- Gives a hydraulic cylinder a threaded oil port.
- Barrel: steel, 75 mm outside and 63 mm inside. A flat may be cut into it for this part, no deeper than 35.5 mm from the axis, with a 6 mm oil hole in its middle.
- Hose fitting: a G1/4 banjo bolt that reaches 9 mm past its lower sealing washer. The washer is 18.7 mm across and needs a flat face.
- The hose leaves sideways, close to the barrel, and must not rub on it.
- Pressure: up to 200 bar.
- Outdoor use, painted with the cylinder.
- Two ports per cylinder: 600 a year.

The barrel's wall is too thin for a G1/4 thread, so the thread gets its own ring, turned from S355 bar and welded on.

The washer sets the diameter. It needs 18.7 mm of flat, and 22 mm with a 0.5 mm chamfer leaves 21. The wall round the thread is then 4.4 mm.

The bolt sets the length. It reaches in 9 mm, and a boss of 12 mm keeps its tip 3 mm off the barrel, so it can't bottom before the washers are tight, and oil still reaches the 6 mm hole. On its flat the boss stands 10 mm above the barrel, which lifts the hose clear.

The thread goes right through and both ends are alike, so the boss can't be welded on the wrong way round.

CAD program (CadQuery, mm):

```python
"""Port boss."""

import cadquery as cq

LEAD = 0.5                                      # lead-in chamfer
G14 = 13.16
PORT_BOSS_D = 22
PORT_BOSS_L = 12

boss = (
    cq.Workplane("XY")
    .circle(PORT_BOSS_D / 2)
    .extrude(PORT_BOSS_L)
    .edges("%CIRCLE")
    .chamfer(LEAD)
    .faces(">Z")
    .workplane(origin=(0, 0, PORT_BOSS_L))
    .hole(G14)
)

result = boss
```
